On a model tractor the left front wheel steers together with its gearmotor. This piece carries both. Datum: kingpin axis at wheel-axis height; x rearward, z up; mm.

- It turns ±28° between beams at z 20 and -27.5. Kingpin sleeves, 5 in diameter, end at z 19.1 and -26.6; their flanges lie outside the beams with 0.1 play and take the thrust; their M3 screws reach 5 further.
- Motor: face 8 inboard, shaft at z 0; gearbox 37 in diameter, centred at z -7; six M3 threads on a 31 circle, two of them level with the gearbox's centre; boss 12 in diameter, 6 long.
- Wheel hub: 15 in diameter from 1 inboard outward, 39 from 10 outboard.
- Steering ball: x 25, 3 inboard; neck 4.4 in diameter, its foot at z 20.1, its centre 3.5 higher; M3 screw reaching 7 below the foot. Up to 140 N sideways at the centre.
- Wheel: 50 N up, 18 outboard. Motor torque: 1.5 N m peak.
- 30 a year; dry use.

The hardest load is the stalled servo's 140 N on the steering ball, which tries to tip its screw out of the plastic. An M3 insert 8 mm long presses on the PETG with 140 / (4 × 8) + 6 × 140 × 7.5 / (4 × 8²) = 29 MPa. One only 4 mm long would give about 80. So the steering arm is 10 mm high, with a 1 mm boss under the ball.

The piece is printed solid, lying on the motor's seat, which is a 4 mm plate. Four of the motor's six threads are used, and its boss passes through a 12.2 mm hole.

Two ears, 9 mm wide and 7 mm high, reach out from the plate to the kingpin line. The hub turns between them. Each ear has a seat 0.6 mm deep that centres the sleeve, over an insert for its screw. The outer faces are set 0.3 mm from the beams, so plastic doesn't rub on plastic in normal driving.

The part in FreeCAD (millimetres):

```python
"""Left knuckle."""

import math

import FreeCAD as App
import Part
from FreeCAD import Vector

RIGHT = Vector(0, 1, 0)
UP = Vector(0, 0, 1)
DOWN = Vector(0, 0, -1)
M3_CLEAR = 3.4
INSERT_D = 4
INSERT_HOLE = 5.5
BALL_INSERT_L = 8  # M3 x 8 under the balls, whose screws a stalled servo loads sideways
PLAY = 0.2  # beside a printed piece that moves or is pushed in
LEAD_IN = 0.4

MOTOR_FACE = 60  # from the tractor's middle
SHAFT_OFFSET = 7
BUSH_D = 12
MOTOR_CIRCLE = 31
MOTOR_PLATE = 4
SLEEVE_HOLE = 5.1
SEAT_DEPTH, FACE_GAP = 0.6, 0.3  # the printed faces of a pivot stay apart; the sleeve's flange takes the thrust
KINGPIN_Y = 68
BEAM_W = 16
BEAM_TOP = 25
BEAM_END = 5
CRADLE_TOP = -27.5  # lower beam
KNUCKLE_R, EAR_W, EAR_H = 20, 9, 7
STEER_ARM, ARM_INSET, ARM_W, ARM_H, ARM_BOSS = 25, 3, 10, 10, 1
ARM_CHAMFER = 2.5
KNUCKLE_TOP = BEAM_TOP - BEAM_END - FACE_GAP
KNUCKLE_BOTTOM = CRADLE_TOP + FACE_GAP
BALL_D = 7
BALL_NECK_D = 4.4


def prism(points, direction):
    """A closed outline, extruded."""
    return Part.Face(Part.makePolygon(points + points[:1])).extrude(direction)


def drill(shape, at, axis, d, depth, mouth=0):
    """A hole that goes in against the axis; mouth is the diameter of a 90 degree countersink."""
    shape = shape.cut(Part.makeCylinder(d / 2, depth, at, -axis))
    if mouth:
        shape = shape.cut(Part.makeCone(mouth / 2, d / 2, (mouth - d) / 2, at, -axis))
    return shape


def bore(shape, at, axis, d, depth):
    """A hole with a lead-in."""
    return drill(shape, at, axis, d, depth, d + 2 * LEAD_IN)


def seat(shape, at, axis, d, depth):
    """A shallow seat that locates a sleeve or a ball, over the hole of its insert."""
    shape = drill(shape, at, axis, d, SEAT_DEPTH, d + LEAD_IN)
    return drill(shape, at, axis, INSERT_D, depth)


face = KINGPIN_Y - MOTOR_FACE
ball_seat = Vector(STEER_ARM, ARM_INSET, KNUCKLE_TOP + ARM_BOSS)

# Motor plate
plate = Part.makeCylinder(KNUCKLE_R, MOTOR_PLATE, Vector(0, face, -SHAFT_OFFSET), -RIGHT)
outline = [
    (-KNUCKLE_R, -SHAFT_OFFSET),
    (KNUCKLE_R, -SHAFT_OFFSET),
    (STEER_ARM, KNUCKLE_TOP - ARM_H),
    (STEER_ARM, KNUCKLE_TOP),
    (-BEAM_W / 2, KNUCKLE_TOP),
    (-KNUCKLE_R + 2, 4),
]
parts = [prism([Vector(x, face, z) for x, z in outline], Vector(0, -MOTOR_PLATE, 0))]

# Kingpin ears and steering arm
for z in (KNUCKLE_BOTTOM, KNUCKLE_TOP - EAR_H):
    parts.append(Part.makeBox(EAR_W, face, EAR_H, Vector(-EAR_W / 2, 0, z)))
    parts.append(Part.makeCylinder(EAR_W / 2, EAR_H, Vector(0, 0, z)))
arm_end = STEER_ARM + ARM_W / 2
arm = [
    (0, face - ARM_W),
    (arm_end - ARM_CHAMFER, face - ARM_W),
    (arm_end, face - ARM_W + ARM_CHAMFER),
    (arm_end, face - ARM_CHAMFER),
    (arm_end - ARM_CHAMFER, face),
    (0, face),
]
parts.append(prism([Vector(x, y, KNUCKLE_TOP - ARM_H) for x, y in arm], Vector(0, 0, ARM_H)))
parts.append(Part.makeCone(BALL_D / 2 + ARM_BOSS, BALL_D / 2, ARM_BOSS, ball_seat - Vector(0, 0, ARM_BOSS)))
knuckle = plate.multiFuse(parts).removeSplitter()

knuckle = bore(knuckle, Vector(0, face, 0), RIGHT, BUSH_D + PLAY, MOTOR_PLATE)
for angle in (0, 180, 240, 300):
    a = math.radians(angle)
    screw = Vector(MOTOR_CIRCLE / 2 * math.cos(a), face, -SHAFT_OFFSET + MOTOR_CIRCLE / 2 * math.sin(a))
    knuckle = drill(knuckle, screw, RIGHT, M3_CLEAR, MOTOR_PLATE)
for z, axis in ((KNUCKLE_BOTTOM, DOWN), (KNUCKLE_TOP, UP)):
    knuckle = seat(knuckle, Vector(0, 0, z), axis, SLEEVE_HOLE, SEAT_DEPTH + INSERT_HOLE)
knuckle = seat(knuckle, ball_seat, UP, BALL_NECK_D + PLAY, SEAT_DEPTH + BALL_INSERT_L + 1)

result = knuckle.removeSplitter()
Part.show(result)
```
